Design the cushion between a wearer's lower back and the rigid pelvic band of a walking exoskeleton. The band's flat part is 326 mm long and 80 mm high, and at both ends it turns forward in a bend of 40 mm inside radius. Its front face lies 102 mm behind the hip joints' axis. The wearer's back should rest 88 to 95 mm behind that axis, or the hips no longer turn with the drives. One hip at its peak of 122 N m, 110 mm below the cushion's middle, presses it with 1.1 kN for a second or two. The wearer can't feel the skin there, and sweats. It has to come off for washing, so self-adhesive hook-and-loop tape holds it to the band. 100 a year.

Skin without feeling needs the largest area that the band offers, so the pad covers its whole flat part, 326 x 80 mm. At 1.1 kN that is about 42 kPa if all of it bears evenly. A rounded back on a flat band bears on less: on half the width it is about 84 kPa. Either is tolerable, if at all, only because it lasts a second or two; the skin has to be checked after the first short trials, and longer wear has to be checked on the skin too.

The thickness is a compromise with the hip's axis. 10 mm of padded cloth, tape included, puts the wearer's back 92 mm behind it, inside the range asked for. At 15 mm the back would lie at 87 and the hips would sit too far forward.

The pad is cut flat from padded cloth in one piece. It stops where the band's bends begin, so it doesn't have to fold and can't wrinkle against the back. Corners of 12 mm radius leave no point to dig in or to peel up when the pad is pulled off for washing.

The part in CadQuery (millimetres):

```python
"""Band pad. From the middle of the band's front face, x runs along the band, y up and z forward to the wearer."""

import cadquery as cq

PELVIS_Y = 197  # outer face of a hip plate
UPRIGHT_T = 6
BAND_H = 80
BAND_R = 40
BAND_Y = PELVIS_Y + UPRIGHT_T
SEAT, THICK, CORNER = 2 * (BAND_Y - BAND_R), 10, 12

result = (
    cq.Workplane("XY")
    .box(SEAT, BAND_H, THICK, centered=(True, True, False))
    .edges("|Z")
    .fillet(CORNER)
)
```
